Design the 10 litre spray tank of a drone. The origin is midway between the four legs, 2 mm under the feet of the brackets that hold the tank; the nose is toward −y.

- Brackets: their feet lie at z = 2, with M4 screws at x = ±153, y = ±49 and ±81.
- Legs: at y = ±65, at least 350 mm apart inside at this height.
- Battery plate above: its underside lies at z = 63, on 5 mm spacers, with M4 at x = ±45, y = −116 and 104.
- Filler neck: welded on, with a 105 mm spigot; its top is at y = −258, z = 118, leaning 12 degrees forward, 30 mm above the tank.
- Underneath: a pump on M4 at x = ±32, y = 37 and 95; a meter at x = ±22, y = −16; an outlet fitting in a 26 mm hole.

Liquid and battery weigh 14.2 kg, and pull with about 380 N in a hard climb. It must drain fully, and no screw may touch the water-based chemicals. We order 4,000 a year.

HDPE resists the chemicals and can be welded to the neck. I mould it rotationally: a closed, faceted shell with 3 mm walls needs no core, and the mould is cheap enough for 4,000 a year.

Dry screws decide the detail. The shell is drawn in round 30 blind pockets, 7 mm wide and 9.5 mm deep with rounded ends, for threaded inserts. Eighteen serve brackets, plate, pump and meter; twelve are spare.

The widest part is 334 mm and fits between the legs. Above it the tank steps in, which leaves side ledges at z = 0, where the brackets' feet stand on the inserts' 2 mm heads. A flat top at z = 56 takes the battery plate, on the inserts' heads and the spacers. The nose rises to the filler's platform.

The underside slopes 6 degrees down toward the nose, and the outlet sits forward on it, at y = −96, in a sump about 10 mm deep, so the liquid runs there. Edges are rounded at 8 mm, as sharp ones would mould thick, cool late and warp. Sharp inside creases would mould thin, and where the tank steps in at the ledges, the brackets' pull bends the wall. So a 5 mm radius joins ledge and wall opposite each bracket's screws, and the wall keeps its 3 mm behind it. The brackets pull less at the other creases, but still where this one runs on past the outer screws. The program leaves them sharp, so the mould maker must round the mould's ridges there to the same 5 mm. Filler and outlet holes are cut afterwards.

The part in CadQuery (millimetres):

```python
"""Tank."""

import math
import cadquery as cq

X = cq.Vector(1, 0, 0)
BOTH = (1, -1)
LEG_Y = 65
SPLAY = 20
SKID_X = 263
FOAM_D = 36
BRACKET_Z = 251
BRACKET_SCREW = (-25, 16)
SKID_Z = FOAM_D / 2
TANK_WALL = 3
TANK_ROUND = 8
LEDGE_COVE = 5  # radius of the crease between ledge and shoulder, beside each bracket
COVE_RUN = ((39, 2), (45, 0.05), (82, 0.05), (88, 2))  # y, and how deep the radius is sunk there: its ends run out under the surface
WAIST_Z, BILGE_Z, TRAY_Z, SHOULDER_Z, KEEL_Z, KEEL_SLOPE = -8, -38, 48, 68, -84, 6
TANK_WAIST = ((119, -148), (159, -92), (159, 92), (120, 144), (68, 166))
TANK_BILGE = ((106, -134), (153, -84), (153, 84), (112, 134), (62, 154))
TANK_KEEL = ((36, -126), (48, -100), (48, 100), (40, 108))
TANK_BACK = (((104, -138), (127, -88), (127, 88), (106, 134), (62, 156)), ((94, -134), (100, -110), (100, 110), (60, 130)))  # foot, top
FRONT_SHOULDER = (((66, -150), (122, -112), (137, -92), (137, -32), (66, -6)), ((94, -102), (107, -96), (107, -56), (94, -52)))
REAR_SHOULDER = (((66, 6), (137, 32), (137, 92), (114, 124), (66, 136)), ((94, 52), (107, 56), (105, 92), (94, 99)))
TANK_NOSE = ((116, -158, WAIST_Z), (122, -112, -20), (92, -137, 60), (40, -138, -58))
NECK_Y = -258
NECK_Z = 118
NECK_LEAN = 12
NECK_H = 30
NECK_HOLE = 105
OUTLET_Y = -96
OUTLET_D = 42
OUTLET_H = 10
OUTLET_FLARE = 25
OUTLET_HOLE = 26
NECK_RING_D = 118
INSERT_D = 7
INSERT_L = 9.5
INSERT_TIP_R = 2.5
SHOULDER_INSERT = (100, 78)
STERN_INSERT_X, STERN_INSERT_ROWS = 38, (36, 8, -24, -56)  # spare, in the rear faces
PLATE_Y = -6
PLATE_SCREWS = (45, 110)
PUMP_Y = 66
PUMP_SCREWS = (32, 29)
METER_Y = -16
METER_SCREW_X = 22


def tan(angle):
    return math.tan(math.radians(angle))


def polar(r, angle, z=0):
    return cq.Vector(r * math.cos(math.radians(angle)), r * math.sin(math.radians(angle)), z)


def leg_x(z):
    return SKID_X - (z - SKID_Z) * tan(SPLAY)


def at(x, y, z, lean=0):
    """A place, turned about its x."""
    return cq.Location(cq.Vector(x, y, z), X, lean)


def hull(points):
    """The convex solid over some points."""
    points = [cq.Vector(*p) for p in points]
    faces = {}
    for i, a in enumerate(points):
        for j, b in enumerate(points[:i]):
            for c in points[:j]:
                normal = (b - a).cross(c - a)
                if normal.Length < 1e-6:
                    continue
                normal = normal.normalized()
                heights = [(p - a).dot(normal) for p in points]
                if max(heights) > 1e-6:
                    if min(heights) < -1e-6:
                        continue
                    normal = normal * -1
                faces[tuple(k for k, h in enumerate(heights) if abs(h) < 1e-6)] = normal

    def polygon(corners, normal):
        centre = sum(corners, cq.Vector(0, 0, 0)) * (1 / len(corners))
        u = corners[0] - centre
        v = normal.cross(u)
        corners = sorted(corners, key=lambda p: math.atan2((p - centre).dot(v), (p - centre).dot(u)))
        return cq.Face.makeFromWires(cq.Wire.makePolygon(corners, close=True))

    shell = cq.Shell.makeShell([polygon([points[k] for k in on], normal) for on, normal in faces.items()])
    return cq.Solid.makeSolid(shell)


def rounded_hull(points, r):
    """The convex solid over balls of that radius."""
    shells = hull(points).shell([], r).Shells()
    return cq.Solid.makeSolid(max(shells, key=lambda s: s.Area()))


QUARTERS = [(sx, sy) for sx in BOTH for sy in BOTH]
BRACKET_HOLES = [(BRACKET_SCREW[0], s * BRACKET_SCREW[1]) for s in BOTH]


def stern(z):
    """A place on the tank's rear faces, over its core at that height; its z points out."""
    back = [(plan[-1][1], level) for plan, level in zip(TANK_BACK, (WAIST_Z - 12, TRAY_Z))]
    keel, bilge, waist = (TANK_KEEL[-1][1], KEEL_Z + TANK_KEEL[-1][1] * tan(KEEL_SLOPE)), (TANK_BILGE[-1][1], BILGE_Z), (TANK_WAIST[-1][1], WAIST_Z)
    low, high = (cq.Vector(0, *corner) for corner in (back if z > WAIST_Z else (bilge, waist) if z > BILGE_Z else (keel, bilge)))
    origin = low + (high - low) * ((z - low.z) / (high.z - low.z))
    return cq.Location(cq.Plane(origin, X, (high - low).cross(X))) * at(0, 0, TANK_ROUND)


NECK = at(0, NECK_Y, NECK_Z, NECK_LEAN)  # the top of the filler neck
KEEL = at(0, 0, KEEL_Z, KEEL_SLOPE) * at(0, 0, -TANK_ROUND)  # the tank's underside
OUTLET = KEEL * at(0, OUTLET_Y, 0, NECK_LEAN - KEEL_SLOPE) * at(0, 0, -OUTLET_H)  # the end of its spigot
TRAY_TOP = TRAY_Z + TANK_ROUND
LEDGE_INSERTS = [at(sx * (leg_x(BRACKET_Z) + x), sy * LEG_Y + y, 0) for sx, sy in QUARTERS for x, y in BRACKET_HOLES]
PLATE_HOLES = [(sx * PLATE_SCREWS[0], sy * PLATE_SCREWS[1]) for sx, sy in QUARTERS]
TRAY_INSERTS = [at(x, PLATE_Y + y, TRAY_TOP) for x, y in PLATE_HOLES]
PUMP_INSERTS = [KEEL * at(sx * PUMP_SCREWS[0], PUMP_Y + sy * PUMP_SCREWS[1], 0, 180) for sx, sy in QUARTERS]
METER_INSERTS = [KEEL * at(s * METER_SCREW_X, METER_Y, 0, 180) for s in BOTH]
SHOULDER_INSERTS = [at(sx * SHOULDER_INSERT[0], sy * SHOULDER_INSERT[1], SHOULDER_Z + TANK_ROUND) for sx, sy in QUARTERS]  # spare
STERN_INSERTS = [stern(z) * at(s * STERN_INSERT_X, 0, 0) for z in STERN_INSERT_ROWS for s in BOTH]
TANK_INSERTS = LEDGE_INSERTS + TRAY_INSERTS + SHOULDER_INSERTS + PUMP_INSERTS + METER_INSERTS + STERN_INSERTS
PLATFORM_R = NECK_RING_D / 2 + 2


def ledge_cove(sx, sy, wall=0):
    """It fills the crease beside a bracket. The mould maker rounds the other creases alike, which is not drawn."""
    low, high, foot = FRONT_SHOULDER[0][2][0], FRONT_SHOULDER[1][1][0], WAIST_Z - 14
    lean = math.degrees(math.atan2(low - high, SHOULDER_Z - foot))
    r, middle = LEDGE_COVE + wall, 225 + lean / 2

    def section(y, sink):
        z = LEDGE_COVE - sink  # the arc's centre, as far from the ledge as from the shoulder
        x = low - (z - foot) * tan(lean) + (TANK_ROUND + z) / math.cos(math.radians(lean))
        ways = (polar(r, 180 + lean), polar(r, middle), polar(r, 270), polar(r + 4, middle))
        a, b, c, root = (cq.Vector(sx * (x + p.x), sy * y, z + p.y) for p in ways)
        return cq.Wire.assembleEdges([cq.Edge.makeThreePointArc(a, b, c), cq.Edge.makeLine(c, root), cq.Edge.makeLine(root, a)])

    return cq.Solid.makeLoft([section(y, sink) for y, sink in COVE_RUN], True)


def tank_skin(wall=0):
    def ring(plan, z):
        return [(x, y, z) for x, y in plan]

    def both_sides(points):
        return [(s * x, y, z) for x, y, z in points for s in BOTH]

    foot = WAIST_Z - 12
    keel = [(x, y, KEEL_Z + y * tan(KEEL_SLOPE)) for x, y in TANK_KEEL]
    platform = [(NECK * cq.Location(polar(PLATFORM_R, 15 + 30 * i, -NECK_H - TANK_ROUND))).toTuple()[0] for i in range(12)]
    cores = [both_sides(ring(TANK_WAIST, WAIST_Z) + ring(TANK_BILGE, BILGE_Z) + keel), both_sides(ring(TANK_BACK[0], foot) + ring(TANK_BACK[1], TRAY_Z)), both_sides(TANK_NOSE) + platform]
    cores += [[(s * x, y, z) for x, y, z in ring(base, foot - 2) + ring(top, SHOULDER_Z)] for base, top in (FRONT_SHOULDER, REAR_SHOULDER) for s in BOTH]
    rounded = [rounded_hull(points, TANK_ROUND - wall) for points in cores]
    r, length = OUTLET_D / 2 - wall * tan(45 - OUTLET_FLARE / 2), OUTLET_H + 6
    cone = cq.Solid.makeCone(r, r + length * tan(OUTLET_FLARE), length, cq.Vector(0, 0, wall), cq.Vector(0, 0, 1))
    boss = cq.Workplane(obj=cone).edges("<Z").fillet(TANK_WALL + 1 - wall)
    skin = cq.Workplane(obj=rounded[0])
    for part in rounded[1:] + [ledge_cove(sx, sy, wall) for sx, sy in QUARTERS]:
        skin = skin.union(part)
    return skin.union(cq.Workplane(obj=boss.val().moved(OUTLET)))


def insert_pocket(wall=0):
    """The shank of an insert, with so much plastic round it; the plastic thickens in the corner."""
    r, deep = INSERT_D / 2 + wall, INSERT_L + wall
    root = [(r + 2, 1), (r + 2, 1 - wall), (r, -1 - wall)] if wall else [(r, 1)]
    return (
        cq.Workplane("XZ")
        .polyline([(0, 1), *root, (r, -deep), (0, -deep)])
        .close()
        .revolve(360, (0, 0, 0), (0, 1, 0))
        .edges("<Z")
        .fillet(INSERT_TIP_R + wall)
    )


def tank_body(wall=0):
    """The skin, drawn in round each blind insert, so that no screw meets the liquid."""
    pocket = insert_pocket(wall).val()
    body = tank_skin(wall).val().cut(*[pocket.moved(place) for place in TANK_INSERTS])
    return cq.Workplane(obj=body.clean())


neck_hole = cq.Workplane(cq.Plane(NECK * at(0, 0, 1 - NECK_H))).circle(NECK_HOLE / 2).extrude(-(TANK_WALL + 2))
outlet_hole = cq.Workplane(cq.Plane(OUTLET * at(0, 0, -1))).circle(OUTLET_HOLE / 2).extrude(TANK_WALL + 2)

result = tank_body().cut(tank_body(TANK_WALL)).cut(neck_hole).cut(outlet_hole)
```
